- Job: opens and shuts the air of a spray gun when the trigger pushes its front end. 30 a year.
- Datum: rear face of the seat ring, x forward.
- Seat ring: PTFE, bore 6 mm, 4 mm long, its rear mouth chamfered at 45° from 7 to 6 mm.
- Behind it is a 9 mm chamber under up to 8 bar. A spring, 6.2 mm outside and 4.8 inside, stands on a floor at x = -30 and needs 28 mm when shut. It pushes with 8 N shut and 14 N open.
- Ahead is a 6 mm bore from x = 13.3 to 26.5, where no air may escape.
- The trigger's steel face waits at x = 37.8, pushes 9 mm back and tilts through 13° as it slides over the tip.
- The stem must meet the spring's floor before 9.5 mm of travel.
- It goes in from the rear, through the seat.
- The passage downstream is 20 mm².

The tip rubs on steel and the guide runs in a close bore, so the stem is turned from 420 stainless and hardened, and the guide is then ground.

A 45° cone matches the seat's chamfer. Its head is 7.6 mm across, and the head's rear face at x = -2 gives the spring its 28 mm. A 4 mm tail guides the spring from inside and ends at x = -20.8, so it lands on the floor after 9.2 mm.

Through the seat the stem necks down to 3.2 mm. That leaves π/4 × (6² - 3.2²) = 20 mm² for air, as much as the passage beyond.

The guide is 5.94 mm, so it passes through the seat at assembly. Its groove has a 4.4 mm root; a 1 mm O-ring is squeezed into 0.8 mm there. At full travel the groove has come back to x = 14.1, still inside the bore. The front end is 4 mm thick and domed, so that the tilting trigger never meets an edge.

The part in FreeCAD (millimetres):

```python
"""Valve stem, drawn upright: z here is the brief's x, from the same datum."""

import math
import FreeCAD as App
import Part
from FreeCAD import Vector

UP = Vector(0, 0, 1)
ORIGIN = Vector(0, 0, 0)

STEM_TAIL = -20.8
STEM_TIP = 37.8
TIP_ROUND = 1.9
STEM_OUTSIDE = [(1.6, STEM_TAIL), (2, STEM_TAIL + 0.4), (2, -2), (3.8, -2), (3.8, -0.3), (1.6, 1.9), (1.6, 20.2), (2.97, 21.6), (2.97, 29), (2, 30), (2, STEM_TIP - TIP_ROUND)]
STEM_GROOVE = (2.2, 23.3, 1.3)  # for an O-ring 4.2 x 1


def groove(root, start, width):
    base = Vector(0, 0, start)
    return Part.makeCylinder(root + 10, width, base).cut(Part.makeCylinder(root, width, base))


# half section in the XZ plane, with the tip's corner rounded
side = [Vector(r, 0, z) for r, z in STEM_OUTSIDE]
round_start = side[-1]
round_end = Vector(2 - TIP_ROUND, 0, STEM_TIP)
diagonal = TIP_ROUND * math.sqrt(0.5)
round_middle = Vector(2 - TIP_ROUND + diagonal, 0, STEM_TIP - TIP_ROUND + diagonal)

edges = Part.makePolygon(side).Edges
edges.append(Part.Arc(round_start, round_middle, round_end).toShape())
edges += Part.makePolygon([round_end, Vector(0, 0, STEM_TIP), Vector(0, 0, STEM_TAIL), side[0]]).Edges

stem = Part.Face(Part.Wire(edges)).revolve(ORIGIN, UP, 360)

result = stem.cut(groove(*STEM_GROOVE))
Part.show(result)
```
